A thin metal tube stands upright on a classroom robot as its mast. The open top has a sharp rim at the height of a pupil's hand, and needs closing.

- Tube: 7 mm outside diameter, 1 mm wall, cut square.
- The end must be smooth to touch, and flush with the tube's outside.
- It must stay on when 5 N pushes sideways on it.
- The tube is painted black, and the end should match without painting.
- It is used indoors.
- One piece is needed a year.

A round plug for a round tube is a lathe part. Black ABS bar gives the colour right through, so no paint is needed.

The visible part has the tube's own 7 mm diameter and covers the sharp rim. It is 4 mm high, and a 2.5 mm radius turns its upper edge into a dome.

Below it, a spigot enters the tube. The bore is 7 − 2 × 1 = 5 mm, so the spigot is 4.8 mm, with 0.1 mm a side for glue. It is 6 mm long and has a 0.4 mm chamfer to start it. A 5 N push at the very top is 4 mm above the spigot's root: 20 N mm on 10.9 mm³ gives 1.8 MPa, which is low for ABS.

The model, in CadQuery:

```python
"""Mast cap."""

import cadquery as cq

PLAY = 0.1  # a side, for the glue in a housing
LEAD_IN = 0.4
MAST_D = 7
MAST_WALL = 1
CAP_H = 4
CAP_R = 2.5
CAP_SPIGOT = 6
SPIGOT_D = MAST_D - 2 * MAST_WALL - 2 * PLAY

cap = cq.Workplane("XY").circle(MAST_D / 2).extrude(CAP_H).faces(">Z").edges().fillet(CAP_R)
spigot = (
    cq.Workplane("XY")
    .circle(SPIGOT_D / 2)
    .extrude(-CAP_SPIGOT)
    .faces("<Z")
    .edges()
    .chamfer(LEAD_IN)
)

result = cap.union(spigot)
```
